The elbow of a welding robot joins the lower arm to a forearm that also rolls about its own length. Measure from the elbow axis and the upright plane that holds the forearm's roll axis. On the elbow axis sit a reducer, with a 133 mm spigot and a 159 mm flange seated 6 mm to the right, and its motor, with a 110 mm pilot seated 50 mm to the right. The lower arm passes 24 mm to the left.

The roll axis points forward, 220 mm up. Its bearing, 120 mm outside, seats 180 mm ahead; its 168 mm gear wheel turns 80 to 94 mm ahead. A gearhead with a 62 mm body seats 128 mm ahead, 120 mm left of the roll axis. A wire feeder with shelf, 6 kg, needs a flat 110 mm up at the rear. Peak moment is 1,000 N m, and the whole part rides on the arm, so weight counts. 600 a year.

Two crossed axes, a gear room and a shelf seat belong in one piece, so that their positions come from machining and not from bolted joints. A356 keeps the weight off the shoulder. At 600 a year it's sand cast, with cores for the gear room and the reducer's seat, then milled from four sides.

The ring round the elbow drive is 192 mm across, which leaves about 12 mm outside the reducer's recess. It ends 21 mm to the left, 3 mm clear of the lower arm.

The gear room gives the wheel 3 mm all round, inside walls at least 9 mm thick. It's open to the rear, so the gears go in from there and a flat cover closes it.

The barrel round the roll bearing is 168 mm across. Its wall is 24 mm thick at the bearing, with room for eight M6 screws that clamp it. Behind the bearing it's hollowed to about 12 mm, and there the peak moment of 1,000 N m bends it with less than 5 MPa, which A356 bears easily. A web about 66 mm thick ties barrel and ring together. The feeder's flat tops a solid block behind the ring, with threads 18 mm deep.

CAD program (CadQuery, mm):

```python
"""Elbow housing."""

import math
import cadquery as cq

ELBOW_RISE = 220
STOCK = 3  # machining stock on castings
BLEND = 8  # fillets of castings
LEAD = 0.5  # lead-in chamfers
PITCH = {3: 0.5, 4: 0.7, 5: 0.8, 6: 1, 8: 1.25, 10: 1.5, 12: 1.75, 16: 2}
TAP_DRILL = {3: 2.5, 4: 3.3, 5: 4.2, 6: 5, 8: 6.8, 10: 8.5, 12: 10.2, 16: 14}
CORD, CORD_GROOVE = 2, (2.7, 1.6)  # O-rings: width and depth of the groove
DRILL_POINT, JIG_POINT = 140, 118
WAYS = {"+X": cq.Vector(1, 0, 0), "-X": cq.Vector(-1, 0, 0), "+Y": cq.Vector(0, 1, 0), "-Y": cq.Vector(0, -1, 0), "+Z": cq.Vector(0, 0, 1), "-Z": cq.Vector(0, 0, -1)}


def spot(way, level, u=0, v=0):
    """The point at that level along an axis; u and v are the other two coordinates, in the order x, y, z."""
    return cq.Vector(*{"X": (level, u, v), "Y": (u, level, v), "Z": (u, v, level)}[way[1]])


def on(way, level, points=((0, 0),)):
    """Places on a face, each with its z pointing out of the face."""
    return [cq.Plane(spot(way, level, *p), spot(way, 0, 1, 0), WAYS[way]).location for p in points]


def polar(radius, angle, centre=(0, 0)):
    return centre[0] + radius * math.cos(math.radians(angle)), centre[1] + radius * math.sin(math.radians(angle))


def circle_of(pcd, count, start=0, centre=(0, 0)):
    return [polar(pcd / 2, start + 360 * k / count, centre) for k in range(count)]


def grid(us, vs):
    return [(u, v) for u in us for v in vs]


def outline(*corners):
    """A wire through corners (u, v) or (u, v, radius)."""
    points, ends = [cq.Vector(c[0], c[1]) for c in corners], []
    for k, c in enumerate(corners):
        here = points[k]
        a, b = (points[k - 1] - here).normalized(), (points[(k + 1) % len(points)] - here).normalized()
        radius, half = c[2] if len(c) > 2 else 0, math.acos(a.dot(b)) / 2
        ends.append((here + a * (radius / math.tan(half)), here + (a + b).normalized() * (radius / math.sin(half) - radius), here + b * (radius / math.tan(half))))
    return closed(ends)


def wrap(*circles):
    """A wire round circles (u, v, radius) in anticlockwise order, as a belt lies; a negative radius is a hollow."""
    sides, ends = [], []
    for a, b in zip(circles, circles[1:] + circles[:1]):
        sides.append(math.degrees(math.atan2(b[1] - a[1], b[0] - a[0]) - math.acos((a[2] - b[2]) / math.dist(a[:2], b[:2]))))
    for k, (u, v, radius) in enumerate(circles):
        turn = (sides[k] - sides[k - 1]) % 360 - (360 if radius < 0 else 0)
        ends.append(tuple(cq.Vector(*polar(radius, sides[k - 1] + turn * f, (u, v))) for f in (0, 0.5, 1)))
    return closed(ends)


def closed(arcs):
    """A wire from arcs (start, middle, end) and the straight lines between them."""
    edges = []
    for (start, middle, end), after in zip(arcs, arcs[1:] + arcs[:1]):
        if (start - end).Length > 1e-6:
            edges.append(cq.Edge.makeThreePointArc(start, middle, end))
        if (after[0] - end).Length > 1e-6:
            edges.append(cq.Edge.makeLine(end, after[0]))
    return cq.Wire.assembleEdges(edges)


def oblong(u0, u1, v0, v1, radius=0):
    return outline((u0, v0, radius), (u1, v0, radius), (u1, v1, radius), (u0, v1, radius))


def disc(d, at=(0, 0)):
    return cq.Wire.makeCircle(d / 2, cq.Vector(*at), cq.Vector(0, 0, 1))


def drawn(way, level, wire):
    """The wire, laid at that level across the way."""
    return wire.moved(cq.Plane.named({"X": "YZ", "Y": "XZ", "Z": "XY"}[way[1]], spot(way, level).toTuple()).location)


def boss(way, level, wire, height, draft=0, round_off=0):
    """A drafted extrusion with its end rounded off."""
    base = drawn(way, level, wire)
    if draft:
        end = wire.offset2D(-height * math.tan(math.radians(draft)), "intersection")[0]
        end_level = level + height * (1 if way[0] == "+" else -1)
        body = cq.Workplane(obj=cq.Solid.makeLoft([base, drawn(way, end_level, end)]))
    else:
        body = cq.Workplane(obj=cq.Solid.extrudeLinear(base, [], WAYS[way] * height))
    if round_off:
        body = body.faces((">" if way[0] == "+" else "<") + way[1]).edges().fillet(round_off)
    return body


def spun(way, profile, at=(0, 0)):
    """A body of revolution from corners (level, radius) or (level, radius, fillet), about an axis along x or y through at."""
    section = cq.Workplane({"X": "XZ", "Y": "YZ"}[way[1]], origin=spot(way, 0, *at).toTuple())
    return section.add(outline(*profile).moved(section.plane.location)).toPending().revolve(360, (0, 0, 0), (1, 0, 0))


def holes(places, d, depth, kind="drill", through=False, above=0, pitch=0, point=DRILL_POINT):
    """Holes from places on a face. kind: drill, tap or ream; above: stock over the face."""
    drill, drill_depth = d, depth
    if kind == "tap":
        drill = TAP_DRILL[d] if pitch == PITCH[d] else d - pitch
        drill_depth = depth + 2 * pitch
    elif kind == "ream":
        drill, drill_depth = d - 0.2, depth + 1
    top, r, core = above + 0.5, d / 2, drill / 2
    profile = [(0, top), (r, top)]
    if through:
        profile += [(r, -depth - 0.5), (0, -depth - 0.5)]
    else:
        profile += [(r, -depth)]
        if core < r:
            profile += [(core, -depth), (core, -drill_depth)]
        profile += [(0, -drill_depth - core / math.tan(math.radians(point / 2)))]
    tool = cq.Workplane("XZ").polyline(profile).close().revolve(360, (0, 0, 0), (0, 1, 0)).val()
    return [tool.moved(p) for p in places]


def seat(way, floor, top, d, at=(0, 0), fit=False):
    """A round recess with its floor at one level, cut down from another. A fit is H7 and has a lead-in at its mouth."""
    r, up = d / 2, math.copysign(1, top - floor)
    mouth = [(top - up * LEAD, r), (top, r + LEAD)] if fit else [(top, r)]
    return [spun(way, [(floor, 0), (floor, r), *mouth, (top, 0)], at).val()]


def pocket(way, floor, top, shape):
    """All within an outline, between two levels."""
    return [boss(way, floor, shape, abs(top - floor)).val()]


def faced(way, level, shape):
    """The outline has no walls, and a face mill runs over it."""
    return pocket(way, level, level + (2 * STOCK + 1) * (1 if way[0] == "+" else -1), shape)


def tapped(places, d, depth, **more):
    return holes(places, d, depth, "tap", **{"pitch": PITCH[d], **more})


def zero_hole(place):
    """Each joint has one in either link. At the joint's zero the two pins of a gauge drop into both, and its encoder is set"""
    return holes([place], 4, 6, "ream", above=1, point=JIG_POINT)


def machined(cuts):
    """The tools of all cuts, to be subtracted."""
    return cq.Workplane().newObject([tool for cut in cuts for tool in cut])


# AC servo motor 200 V 750 W, 3.6 N m, 5000 rpm, brake 24 V 8 N m, absolute encoder
J3_SERVO_PCD, J3_SERVO_PILOT = 145, 110
# cycloidal reducer, size 42, 141 to 1, 412 N m, moment 1660 N m
J3_CYCLOID_BODY, J3_CYCLOID_BELOW, J3_CYCLOID_FLANGE, J3_CYCLOID_PCD = 133, 22, 159, 147
# strain wave reducer, gearhead 20, 30 to 1, 15 N m
J4_WAVE_BODY, J4_WAVE_SCREWS = 62, grid((-19, 19), (-38, 38))
J3_SEAT_Y = -6
J3_MOTOR_Y = -50
RING_D, RING_Y1, BLOCK_Y0, BLOCK_X, BLOCK_Z0, BLOCK_TOP = 192, 21, -28, -156, 15, 110
J4_AT, CASE_R, LOBE_R, BARREL_R, CASE_FOOT = (0, ELBOW_RISE), 100, 50, 84, 108
CASE_X0 = 76
CASE_X1 = 128
CHAMBER_X = 100
CASE_CREST = [(87, 81.5, -10), (74, 85, 3), (49, 99, -10), (0, 0, CASE_R), (-38, 96, 3), (-52, 97.5, -10)]  # two flat-topped steps of case and cover, about the J4 axis
J4_MODULE, J4_GEAR_TEETH, J4_PINION_TEETH = 1.5, 110, 50
J4_GEAR_TIP, J4_PINION_TIP = J4_MODULE * (J4_GEAR_TEETH + 2), J4_MODULE * (J4_PINION_TEETH + 2)
LOBE_AT = (J4_MODULE * (J4_GEAR_TEETH + J4_PINION_TEETH) / 2, ELBOW_RISE)
J4_BEARING, J4_BEARING_X, BARREL_X = (80, 120, 16), 180, 193
RETAINER_GAP = 0.2
RETAINER_RING = J4_BEARING[1] + 2
RETAINER_SCREWS = circle_of(144, 8, 22.5)
J4_ZERO_X = 169
J4_ZERO_TOP = ELBOW_RISE + 104
GEAR_COVER_SCREWS = [*[polar(93.5, a, J4_AT) for a in (95, 150, 205, 265)], *[polar(45.5, a, LOBE_AT) for a in (-60, 0, 70)]]
SIDE_BOSS, SIDE_BOSS_Y, SIDE_BOSS_HOLES = (CASE_X0 - STOCK, 156, 204, 252), -100, [(146, 214), (146, 244)]
J4_STOP_X = 109
SHELF_SCREWS, BRACE_SCREWS = [(-140, -4), (-100, -4)], [(-132, 40), (-132, 76)]
SHELF_X1 = -62
BRACE_X1 = -118


def parted(wire, back, front, draft, level=0):
    """A side view, drawn out both ways from the parting across y."""
    return boss("-Y", level, wire, level - back, draft).union(boss("+Y", level, wire, front - level, draft))


def blended(body, other, radius):
    """The two bodies in one, with a fillet along the edges where they meet."""
    old = cq.Compound.makeCompound(body.edges().vals() + other.edges().vals())

    def is_new(edge):
        return any(old.distance(cq.Vertex.makeVertex(*edge.positionAt(t).toTuple())) > 0.01 for t in (0.3, 0.6))

    return body.union(other).edges().filter(is_new).fillet(radius)


def elbow_body():
    case = wrap((*LOBE_AT, LOBE_R), *[(y, ELBOW_RISE + z, r) for y, z, r in CASE_CREST], (*J4_AT, CASE_R), (-44, CASE_FOOT + 12, 12), (0, CASE_FOOT + 10, 12), (68, CASE_FOOT + 12, 12))
    elbow = boss("+X", CASE_X0 - 10, case, 80).intersect(parted(oblong(CASE_X0 - STOCK - 2, CASE_X1 + STOCK + 2, 0, 400), -110, 180, 1))
    barrel = spun("+X", [(CASE_X1, 0), (CASE_X1, BARREL_R + 1), (BARREL_X + 2, BARREL_R), (BARREL_X + 6, 0)], J4_AT)
    elbow = blended(elbow, barrel, BLEND)
    zero_block = parted(oblong(J4_ZERO_X - 21, J4_ZERO_X + 21, 280, J4_ZERO_TOP, 4), -22, 22, 2)  # block of the J4 zero hole
    elbow = blended(elbow, zero_block, 4)
    web = outline((54, -20, 10), (112, 78, 60), (186, 130, 10), (186, 170, 8), (84, 170, 8), (84, 100, 10), (54, 60, 10))
    elbow = blended(elbow, boss("-Y", 0, web, 46, 1.5, 6).union(boss("+Y", 0, web, RING_Y1 - 1, 1.5, 4)), 6)
    elbow = elbow.union(boss("-Y", -60, oblong(*SIDE_BOSS, 5), -60 - SIDE_BOSS_Y + 1, 2, 2))
    block = outline((BLOCK_X, BLOCK_Z0, 6), (-60, BLOCK_Z0), (80, 30), (94, BLOCK_TOP + 2.5), (BLOCK_X, BLOCK_TOP + 2.5, 6))
    elbow = elbow.union(boss("-Y", 0, block, 2 - BLOCK_Y0, 1.5, 3).union(boss("+Y", 0, block, RING_Y1 - 2, 1.5, 3)))
    back, slope = J3_MOTOR_Y - STOCK, math.tan(math.radians(1.5))
    ring = spun("+Y", [(back, 0), (back, RING_D / 2 + back * slope, 9), (0, RING_D / 2), (RING_Y1, RING_D / 2 - RING_Y1 * slope, 2), (RING_Y1, 0)])
    return elbow.union(ring)


def elbow_room():
    back, pilot = J3_SEAT_Y - J3_CYCLOID_BELOW, J3_SERVO_PILOT / 2 - STOCK
    return (
        boss("+X", CASE_X0 - 10, wrap((*LOBE_AT, J4_PINION_TIP / 2 + 2), (*J4_AT, J4_GEAR_TIP / 2 + 3)), CHAMBER_X - CASE_X0 + 10, 0, 3)
        .union(spun("+X", [(CHAMBER_X - 5, 0), (CHAMBER_X - 5, 72), (166, 72, 8), (166, 50), (J4_BEARING_X + STOCK, 50), (J4_BEARING_X + STOCK, 57), (BARREL_X + 10, 57), (BARREL_X + 10, 0)], J4_AT))
        .union(boss("+X", CHAMBER_X - 5, disc(J4_WAVE_BODY - 2 * STOCK, LOBE_AT), 45))
        .union(spun("+Y", [(RING_Y1 + 1, 0), (RING_Y1 + 1, 84), (J3_SEAT_Y + STOCK, 83), (J3_SEAT_Y + STOCK, J3_CYCLOID_BODY / 2 - STOCK),
                           (back + 1, J3_CYCLOID_BODY / 2 - STOCK), (back + 1, pilot), (J3_MOTOR_Y - 5, pilot), (J3_MOTOR_Y - 5, 0)]))
    )


J3_PORT_Y, J3_PORT_ANGLE = -36, 195  # this grease port opens between the reducer's back and the motor's spigot
J3_PLUG = [cq.Location((0, J3_PORT_Y, 0)) * cq.Location((0, 0, 0), (0, 1, 0), J3_PORT_ANGLE) * cq.Location((0, 0, RING_D / 2 - 3))]
J4_PLUG, J4_STOP = on("-Y", SIDE_BOSS_Y, [(128, 226)]), on("-Y", SIDE_BOSS_Y, [(J4_STOP_X, ELBOW_RISE)])
GEARHEAD_MOUTH = seat("+X", CASE_X1 - 2, CASE_X1, J4_WAVE_BODY, LOBE_AT, True)  # leads the gearhead's O-ring in


def elbow_cuts():
    back, gearhead = J3_SEAT_Y - J3_CYCLOID_BELOW - 2, [(LOBE_AT[0] + u, LOBE_AT[1] + v) for u, v in J4_WAVE_SCREWS]
    ring_floor = BARREL_X + RETAINER_GAP - CORD_GROOVE[1]
    return [
        seat("-Y", J3_MOTOR_Y, J3_MOTOR_Y - 2 * STOCK, RING_D),
        pocket("-Y", BLOCK_Y0, BLOCK_Y0 - 4, oblong(BLOCK_X - 20, BRACE_X1 + 2, -5, 135, 10)),
        pocket("-Y", RING_Y1, BLOCK_Y0 - 4, oblong(BLOCK_X - 20, SHELF_X1 + 20, BLOCK_TOP, 135, 10)),
        seat("+Y", J3_SEAT_Y, J3_SEAT_Y + 8, J3_CYCLOID_FLANGE + 4),
        seat("+Y", back, J3_SEAT_Y, J3_CYCLOID_BODY, fit=True),
        seat("+Y", J3_MOTOR_Y - 1, back, J3_SERVO_PILOT, fit=True),
        pocket("-X", CASE_X0, CASE_X0 - 6, oblong(-122, 192, ELBOW_RISE - CASE_R - 0.5, 345, 10)),
        seat("-X", CASE_X1 + 5, CHAMBER_X, J4_WAVE_BODY, LOBE_AT, True),
        faced("+X", BARREL_X, disc(2 * BARREL_R + 20, J4_AT)),
        seat("+X", ring_floor, BARREL_X, RETAINER_RING + 2 * CORD + 0.2, J4_AT),
        seat("+X", J4_BEARING_X, ring_floor, J4_BEARING[1], J4_AT, True),
        seat("+X", J4_BEARING_X - 15, J4_BEARING_X, 106, J4_AT),
        pocket("+X", CASE_X1, CASE_X1 + 10, oblong(BARREL_R + 3, 190, ELBOW_RISE - 58, ELBOW_RISE + 58, 10)),
        tapped(on("-Y", J3_MOTOR_Y, circle_of(J3_SERVO_PCD, 4, 45)), 8, 16),
        tapped(on("+Y", J3_SEAT_Y, circle_of(J3_CYCLOID_PCD, 12)), 6, 17),
        tapped(on("-X", CASE_X0, GEAR_COVER_SCREWS), 4, 13),
        tapped(on("+X", BARREL_X, [(y, ELBOW_RISE + z) for y, z in RETAINER_SCREWS]), 6, 14),
        tapped(on("+X", CASE_X1, gearhead), 5, 14),
        tapped(on("+Z", BLOCK_TOP, SHELF_SCREWS), 8, 18),
        tapped(on("-Y", BLOCK_Y0, BRACE_SCREWS), 8, 18),
        tapped(on("-Y", SIDE_BOSS_Y, SIDE_BOSS_HOLES), 5, 10, above=1),
        holes(J3_PLUG, 5, RING_D / 2 - J3_SERVO_PILOT / 2, through=True, above=3),
        holes(J4_PLUG, 5, -SIDE_BOSS_Y - 70, through=True, above=1),
        tapped(J3_PLUG + J4_PLUG, 10, 11, above=3, pitch=1),
        tapped(J4_STOP, 10, -SIDE_BOSS_Y - 71, through=True, above=1),
        zero_hole(*on("+X", RING_D / 2, [(RING_Y1 - 10, 0)])),
        zero_hole(*on("+Z", J4_ZERO_TOP, [(J4_ZERO_X, 0)])),
    ]


result = elbow_body().cut(elbow_room()).cut(machined([*elbow_cuts(), GEARHEAD_MOUTH]))
```
